Users aim a dolly's wheels with a laser pointer, 10 mm across and 46 mm long, and this head holds it and tilts by hand in a fork. With the 3 mm pivot pin as datum, the fork is 30 mm wide and 10 mm thick, its slot is 10.4 mm wide and reaches 8 mm down, and its prongs end 8 mm up; a spring washer goes in on each side, needing 0.7 mm as fitted, and the beam must run square to the pin and tilt about 14 degrees either way. Above, a small bar sits on two 4 mm pins, 16 mm long and 20 mm apart, with its top 41 mm up. We build 500 a year, for indoor use.

The head weighs little and carries only a pointer, so its shape follows fork and beam. It is milled from 10 mm thick 6061, flush with the fork.

A 9 mm tongue leaves 0.7 mm for each washer in the 10.4 mm slot, and their friction holds the tilt. The pin is pressed into a 2.98 mm hole, so it turns with the head.

The shoulders stand 9 mm above the pivot, 1 mm over the prongs. They meet the fork's edges at 14.5 degrees and make both stops without another piece.

The pointer slides into a 10.1 mm bore, 16.5 mm above the pivot and square to it, and an M3 set screw from the side holds it. The top face is at 31 mm, so the bar's pins go 6 mm deep into 3.98 mm holes that have 0.3 mm of room below. Toward the top the head widens from 30 to 52 mm in two wings.

CAD program (CadQuery, mm):

```python
"""Sight head."""

import cadquery as cq

PIN_ROOM, PIN_GRIP = 0.3, 0.02  # under a dowel in its blind hole, and how much smaller the hole that holds it is reamed
CHEEK_W = 30
CHEEK_T = 10
CHEEK_SCREW_X = 10
DOWEL = 4
SIGHT_PIVOT_Z = 58
SIGHT_POST_TOP = 66
SIGHT_GAP = 1
SIGHT_TONGUE_W = 9
SIGHT_TONGUE_Z = 53
SIGHT_PIN = 3
WING_W, WING_ROOT_Z, WING_TIP_Z, SIGHT_HEAD_TOP = 52, 80, 86, 89
LASER_D = 10
LASER_Z = 74.5
LASER_BORE = LASER_D + 0.1
SIGHT_BAR_Z = 95
SIGHT_BAR_T = 4
PILLAR_L = 16
PILLAR_HOLE_L = SIGHT_HEAD_TOP + PILLAR_L - SIGHT_BAR_Z - SIGHT_BAR_T + PIN_ROOM


def sight_head_outline():
    shoulder = SIGHT_POST_TOP + SIGHT_GAP
    half = [
        (SIGHT_TONGUE_W / 2, SIGHT_TONGUE_Z),
        (SIGHT_TONGUE_W / 2, shoulder),
        (CHEEK_W / 2, shoulder),
        (CHEEK_W / 2, WING_ROOT_Z),
        (WING_W / 2, WING_TIP_Z),
        (WING_W / 2, SIGHT_HEAD_TOP),
    ]
    return [(x, z - SIGHT_PIVOT_Z) for x, z in half] + [(-x, z - SIGHT_PIVOT_Z) for x, z in reversed(half)]


result = (
    cq.Workplane("XZ")
    .polyline(sight_head_outline())
    .close()
    .extrude(CHEEK_T / 2, both=True)
    .edges("|Y")
    .filter(lambda e: abs(e.Center().z + SIGHT_PIVOT_Z - WING_ROOT_Z) < 0.1)
    .fillet(3)
    .copyWorkplane(cq.Workplane("XZ", origin=(0, -CHEEK_T / 2, LASER_Z - SIGHT_PIVOT_Z)))
    .pushPoints([(0, 0)])
    .hole(LASER_BORE, CHEEK_T)
    .copyWorkplane(cq.Workplane("YZ", origin=(CHEEK_W / 2, 0, LASER_Z - SIGHT_PIVOT_Z)))
    .pushPoints([(0, 0)])
    .hole(3, CHEEK_W / 2)
    .copyWorkplane(cq.Workplane("YZ", origin=(SIGHT_TONGUE_W / 2, 0, 0)))
    .pushPoints([(0, 0)])
    .hole(SIGHT_PIN - PIN_GRIP, SIGHT_TONGUE_W)
    .copyWorkplane(cq.Workplane("XY", origin=(0, 0, SIGHT_HEAD_TOP - SIGHT_PIVOT_Z)))
    .pushPoints([(-CHEEK_SCREW_X, 0), (CHEEK_SCREW_X, 0)])
    .hole(DOWEL - PIN_GRIP, PILLAR_HOLE_L)
)
```
